- Stops a toy robot's toe roller from turning backwards, so that the foot can push off.
- Datum: the pawl's own 2 mm steel axle and the inner face of the roller's ratchet (w 0). The same piece serves both feet.
- The roller's axis lies 10.5 mm in front, at the same height. Its ratchet has ten teeth with radial faces, 3.8 to 5.2 mm in radius, from w -0.9 to -3.2. Beside them lie a flange of 5.3 mm radius (w 0 to -0.9) and the tread of 6.5 mm radius (w 0 to 9).
- The axle's saddles stand at w -6.2 and 12.4.
- A 3 mm coil spring, 5.5 mm behind the axle at w 3.1, pushes up with 0.14 N at a height of 3 mm. The 2.2 mm post inside it ends 0.8 mm above the axle's centre.
- Load: 11 N from a tooth. Works in any attitude, among floor dust.
- 200,000 a year, two in each toy.

The spring gives only 0.14 N, so friction must be low and the tooth itself should pull the pawl shut. Acetal slides well on the steel axle. The nose meets the tooth's face at the upper rear of the ratchet, where the tooth's push passes to the closing side of the axle.

The nose is 1.8 mm thick and keeps 0.5 mm from the flange. A tooth's push passes 2.2 mm beside the middle of the nose's 2.5 mm neck and bends it with 11 x 2.2 / (1.8 x 2.5 x 2.5 / 6) = 13 N/mm2, which acetal bears. The hub is 18.2 mm long, with 0.2 mm to each saddle, so the nose can't wander off the teeth or tilt.

The tail is 1.4 mm thick above the spring, with a lip behind that keeps the coil in place. When the pawl lifts 20 degrees, the tail meets the post and stops, so the nose can't flip over. The bore opens from 2.2 to 2.55 mm along the core pin.

CAD program (OpenSCAD, mm):

```openscad
// Pawl. A spring under its tail presses it on the toe roller's ratchet, whose centre lies PAWL_REACH toward -x.

$fn = 96;
eps = 0.01;

RIB_DRAFT = 0.6;
RUNNING_PLAY = 0.2;
PIN_DRAFT = 0.55;

AXLE = 2;
TOE_TREAD = 9;
SADDLE = 9.3;
RATCHET_THICK = 2.8;
TOE_SHIFT = (TOE_TREAD - RATCHET_THICK) / 2;  // from the ratchet's face to the roller's middle
RATCHET_R = 5.2;
RATCHET_ROOT = 3.8;
RATCHET_AT = 54;
PAWL_REACH = 10.5;
TOE_FLANGE = 0.9;
TEETH_END = -3.2;
NOSE_FACE = -TOE_FLANGE - 0.5;  // the pawl's nose keeps clear of that flange
TAIL_REACH = 5.5;
TAIL_RISE = 3;
TAIL_THICK = 1.4;
PAWL_SPRING_D = 3;
TAIL_END = TAIL_REACH + PAWL_SPRING_D / 2 + 1.5;

function polar(radius, degrees, centre = [0, 0]) =
    centre + radius * [cos(degrees), sin(degrees)];

// Outward normal of the side from a to b, on a counterclockwise outline.
function normal(a, b) = [b[1] - a[1], a[0] - b[0]] / norm(b - a);

function inset(outline, by) =
    let (n = len(outline))
    [for (k = [0 : n - 1])
        let (p = outline[k],
             a = normal(outline[(k + n - 1) % n], p),
             b = normal(p, outline[(k + 1) % n]))
        p - by * (a + b) / (1 + a * b)];

// A counterclockwise outline extruded from w0 up to w1; it narrows on the way by the draft.
module pad(outline, w0, w1, draft) {
    n = len(outline);
    high = inset(outline, (w1 - w0) * tan(draft));
    polyhedron(
        points = concat([for (p = outline) [p[0], p[1], w0]],
                        [for (p = high) [p[0], p[1], w1]]),
        faces = concat([[for (k = [0 : n - 1]) k]],
                       [[for (k = [n - 1 : -1 : 0]) n + k]],
                       [for (k = [0 : n - 1])
                           [k, n + k, n + (k + 1) % n, (k + 1) % n]]));
}

// A round boss, d across at w0; it narrows toward both ends by the draft.
module boss(d, w0, low, high, draft = RIB_DRAFT) {
    rotate_extrude()
        polygon([[0, low],
                 [d / 2 - (w0 - low) * tan(draft), low],
                 [d / 2, w0],
                 [d / 2 - (high - w0) * tan(draft), high],
                 [0, high]]);
}

// A moulded bearing hole: closest to its shaft at the top, and opening downward by the core pin's draft.
module running_bore(shaft, low, high, play = RUNNING_PLAY) {
    r = (shaft + play) / 2;
    translate([0, 0, low - eps])
        cylinder(h = high - low + 2 * eps,
                 r1 = r + (high - low + eps) * tan(PIN_DRAFT),
                 r2 = r - eps * tan(PIN_DRAFT));
}

centre = [-PAWL_REACH, 0];
shift = TOE_SHIFT;
back = TAIL_RISE + TAIL_THICK;
near = TAIL_REACH - (PAWL_SPRING_D / 2 + 0.4);
far = TAIL_REACH + (PAWL_SPRING_D / 2 + 0.4);
axle_low = shift + 0.2 - SADDLE;
axle_high = shift + SADDLE - 0.2;

tail = [[1.8, 0], [near, TAIL_RISE], [far, TAIL_RISE], [far, TAIL_RISE - 0.8],
        [TAIL_END, TAIL_RISE - 0.8], [TAIL_END, back], [2.4, back], [0.2, 1.8]];  // its lip seats the spring
nose = [polar(RATCHET_ROOT + 0.25, RATCHET_AT - 6, centre),
        polar(RATCHET_R + 1, RATCHET_AT - 4.5, centre),
        [-4, 5], [0.8, 2], [0, -1.2], [-4, 2],
        polar(RATCHET_R + 0.05, RATCHET_AT - 30, centre)];

difference() {
    union() {
        translate([0, 0, NOSE_FACE])
            mirror([0, 0, 1])
                linear_extrude(height = NOSE_FACE - TEETH_END)
                    polygon(nose);
        pad(tail, NOSE_FACE, 2 * shift + 0.3, RIB_DRAFT);
        boss(AXLE + 2.9, NOSE_FACE, axle_low, axle_high);
    }
    running_bore(AXLE, axle_low, axle_high);
}
```
